Design the roll control flap of a survey drone's starboard wing. With x outboard from the wing joint and y aft from the root's leading edge, it fills an opening from x 248.5 to 831.5 and continues the wing's section to its trailing edge, at y 276 inboard and 246 outboard. Ahead of the flap the wing's skins end at y 194, and the hinge spar between them at y 188. It swings ±20° on a 2 mm steel wire at y 200, z 4.6. The wing's three hinge knuckles, 8 mm wide, stand at x 264, 540 and 816 and end at y 202.8.

A 2 mm metal horn from x 283 to 285 has a tab from 5 to 19 mm behind the hinge, and leans 6.4° with its lower end aft. Its ball, 22 mm below the hinge, takes up to 50 N from a stalled servo. Between −20 and 70 °C the wing grows by 0.065 mm per metre and kelvin. Sixty a year are needed.

A light closed shell resists twist from a horn at one end. PA12 powder printing makes it in one piece, with hinge notches and horn slot. The wall is 1.1 mm, and the trailing edge is solid. A 4.5 mm hole in each end lets the powder out.

The flap runs from x 250 to 828, which leaves 1.5 mm at the inboard end and 3.5 mm at the outboard one. Its nose is round about the hinge, so the gap to the wing stays nearly even as it swings.

Only the notch at x 264 fits closely, with 0.4 mm on each side. The other two have 3.5 mm. Nylon grows about 0.1 mm per metre and kelvin, so over 50 K the far end moves 564 × 0.000035 × 50 = 1.0 mm against the wing. The first notch adds 0.4 mm of play, and a powder print strays by about 0.3 %, or 1.7 mm over this length. A gap of 1.5 mm would be 1.6 mm too small, and a long flap would jam in the heat; 3.5 mm leaves 3.5 − 1.4 − 1.7 = 0.4 mm. The knuckles at x 540 and 816 lie nearer the first one, so the same 3.5 mm clears them without filing. The cheeks beside them are at least 3.5 mm thick. The wire's bore is 2.3 mm, and the wire slides in it.

Round the horn the shell is solid. The tab is bonded in a slot 2.2 mm wide and about 9 mm deep, on both faces.

CAD program (CadQuery, mm):

```python
"""Starboard aileron. It is drawn for the port wing and then mirrored, so here outboard is -x."""

import math
import cadquery as cq

SIDES = (1, -1)
BOND, SEAM = 0.1, 0.3  # glue line; running clearance
CHORD, THICK, CAMBER, SKIN, EDGE_LAND = 276, 0.12, 0.03, 1.0, 0.25
PANEL_L = 900
SWEEP, TIP_SWEEP, REAR_SWEEP = 43, 28, 40
AILERON_SPAN = (250, 828)  # the outer end stops 3.5 short of the opening's
AILERON_HINGE = (200, 4.6)
AILERON_KNUCKLES = (264, 540, 816)
AILERON_HORN = 283
AILERON_WALL = 1.1
SURFACE_GAP = 3.5  # beside the two outer knuckles, for heat, play and the print's stray
KNUCKLE_W = 8
WIRE_D = 2
LINK = 52
HORN_T = 2
HORN_TAB = (5, 19)
SERVO = (35, 30, 10)
SERVO_Y = -7
COVER = (58, 56)
COVER_T = 1
COVER_X = 19


def block(x0, x1, y0, y1, z0, z1, at):
    corner = cq.Plane(at * cq.Location((x0, y0, z0)))
    return cq.Workplane(corner).box(x1 - x0, y1 - y0, z1 - z0, centered=False)


def bore(x0, x1, y, z, d):
    """A cutter along the span."""
    return cq.Workplane("YZ", origin=(x0, y, z)).circle(d / 2).extrude(x1 - x0)


def steps(a, b, count):
    return [a + (b - a) * k / count for k in range(count + 1)]


def spline(points):
    return cq.Edge.makeSpline(points, parameters=list(range(len(points))), scale=False)


def wing_foil(x):
    """Front and rear of the outer wing's section, x from the wing joint."""
    q = x / PANEL_L
    return SWEEP * q + TIP_SWEEP * q ** 8, CHORD - REAR_SWEEP * q ** 3


def height(foil, y, side):
    """Upper (1) or lower (-1) face of a four-digit section, or its camber line (0)."""
    front, rear = foil
    chord = rear - front
    t = max((y - front) / chord, 0)
    half = 5 * THICK * (0.2969 * math.sqrt(t) - 0.126 * t - 0.3516 * t ** 2 + 0.2843 * t ** 3 - 0.1036 * t ** 4)
    return chord * (5 * CAMBER * t * (1 - t) * (1 - 0.45 * t) + side * half) + side * EDGE_LAND * t


def linkage(foil, x, hinge):
    """Frame at the hinge. The servo's cover lies flush in the wing's lower skin."""
    y = hinge[0] - LINK
    front, middle, rear = (height(foil, y + SERVO_Y + way * COVER[1] / 2, -1) - SKIN for way in (-1, 0, 1))
    tilt = math.atan((rear - front) / COVER[1])
    z = (front + 2 * middle + rear) / 4 - SERVO_Y * math.tan(tilt) + COVER_T + SERVO[2] / 2
    return cq.Location((x, *hinge), (1, 0, 0), math.degrees(math.asin((hinge[1] - z) / LINK)))


AILERON_LINK = linkage(wing_foil(AILERON_HORN + COVER_X), AILERON_HORN, AILERON_HINGE)


def control_surface(foil_at, span, hinge, knuckles, link, thickness):
    """A hollow flap with a round nose, notched for the knuckles and slotted for the horn."""
    def outline(x, wall):
        foil = foil_at(x)
        ys = steps(hinge[0], foil[1] + SKIN - 8 * wall, 5)
        upper, lower = (
            [cq.Vector(x, y, height(foil, y, side) + side * (SKIN - wall)) for y in ys] for side in SIDES
        )
        nose = cq.Vector(x, hinge[0] - (upper[0].z - lower[0].z) / 2, height(foil, hinge[0], 0))
        return cq.Wire.assembleEdges([
            spline(upper),
            cq.Edge.makeLine(upper[-1], lower[-1]),
            spline(lower[::-1]),
            cq.Edge.makeThreePointArc(lower[0], nose, upper[0]),
        ])

    def loft(x0, x1, wall):
        return cq.Workplane(obj=cq.Solid.makeLoft([outline(x, wall) for x in steps(x0, x1, 5)]))

    # leaves solid cheeks beside the notches
    cheeks = (
        cq.Workplane(origin=(0, hinge[0] - 14, 0))
        .pushPoints([(x, 0) for x in knuckles])
        .box(KNUCKLE_W + 14, 40, 60)
    )
    room = (
        loft(span[0] + 1.2, span[1] - 1.2, thickness)
        .cut(cheeks)
        .cut(block(-2, HORN_T + 2, -20, HORN_TAB[1] + 2, -20, 20, link))
    )

    flap = loft(*span, 0).cut(room)
    for x, play in zip(knuckles, (SEAM + BOND, SURFACE_GAP, SURFACE_GAP)):  # only the first knuckle holds it endwise
        flap = flap.cut(cq.Workplane(origin=(x, hinge[0] - 16, 0)).box(KNUCKLE_W + 2 * play, 40, 60))
    flap = flap.cut(bore(span[0] - 1, span[1] + 1, *hinge, WIRE_D + SEAM))
    for x, x0, x1 in ((span[0], span[0] - 1, span[0] + 2), (span[1], span[1] - 2, span[1] + 1)):
        y = hinge[0] + 11
        flap = flap.cut(bore(x0, x1, y, height(foil_at(x), y, 0), 4.5))  # lets the powder out
    return flap.cut(block(-BOND, HORN_T + BOND, HORN_TAB[0] - BOND, HORN_TAB[1] + BOND, -20, -1, link))


def make_port_aileron():
    return control_surface(wing_foil, AILERON_SPAN, AILERON_HINGE, AILERON_KNUCKLES, AILERON_LINK, AILERON_WALL)


part = make_port_aileron()

result = part.mirror("YZ")
```
